Three motor wires, each 2.3 mm thick, lie side by side on top of a quadcopter's rear arm and need protection from grit, grass and a broken propeller blade. The arm's top is flat and 11.5 to 12.6 mm wide.

Measured inboard from the motor's axis, the wires leave their sleeve at 23 mm and must be free to rise from about 106 mm, ahead of the frame plate's edge at 112 mm. Blades pass about 19 mm above the arm. The wires' inner ends are soldered only after the cover is on, and it must come off the arm when that is changed. It carries no load and should weigh next to nothing. It sees 0 to 40 °C and sun. Two go on each aircraft, 4,000 a year.

Side by side the wires take about 7 mm, so I use a closed rectangular tube, 9 x 5 mm outside with 0.4 mm walls. That leaves 8.2 x 4.2 mm inside, enough to slide it along the wires. It is narrower than the arm, so nothing overhangs, and its flat underside can be stuck down and peeled off again.

The section is the same all along, so the part is only a length of polycarbonate profile, sawn square. It is not a stock size and needs its own extrusion die, but that is simpler and cheaper than a mould with a long, thin core, and the part has no other features to mould. Polycarbonate is tough enough to dent rather than splinter at this wall. It must be a UV-stabilised grade, because plain polycarbonate turns brittle in the sun.

It is 84 mm long and lies from 23 to 107 mm inboard. That lets the wires start to rise at the tube's mouth before the plate's edge. At the motor end it starts against the sleeve's end. A tube from 42 mm would leave 19 mm of wire open to grit, grass and a broken blade, and the wires leave the sleeve flat and side by side, so they need no room to bend. The outer corners are rounded by 1.6 mm.

The model, in FreeCAD:

```python
"""Rear wire cover. x = 0 is its inboard end, 107 mm from the motor's axis, and +x points to the motor; z = 0 is at half its height, 2.5 mm above the arm."""

import FreeCAD as App
import Part
from FreeCAD import Vector

REAR = dict(motor=(115.5, 99.5), angle=46.8, nut=120, post=146, eye=(6.5, -10.3, 7), wing=112, cover=(23, 107))  # the cover starts at the lead sleeve's end
COVER_W, COVER_H, COVER_WALL, COVER_R = 9, 5, 0.4, 1.6
arm = REAR


def rounded_bar(length, width, height, radius):
    bar = Part.makeBox(length, width, height, Vector(0, -width / 2, -height / 2))
    return bar.makeFillet(radius, [e for e in bar.Edges if e.BoundBox.XLength > length / 2])


length = arm["cover"][1] - arm["cover"][0]
cover = rounded_bar(length, COVER_W, COVER_H, COVER_R)
cover = cover.cut(rounded_bar(length, COVER_W - 2 * COVER_WALL, COVER_H - 2 * COVER_WALL, COVER_R - COVER_WALL))

result = cover
Part.show(result)
```
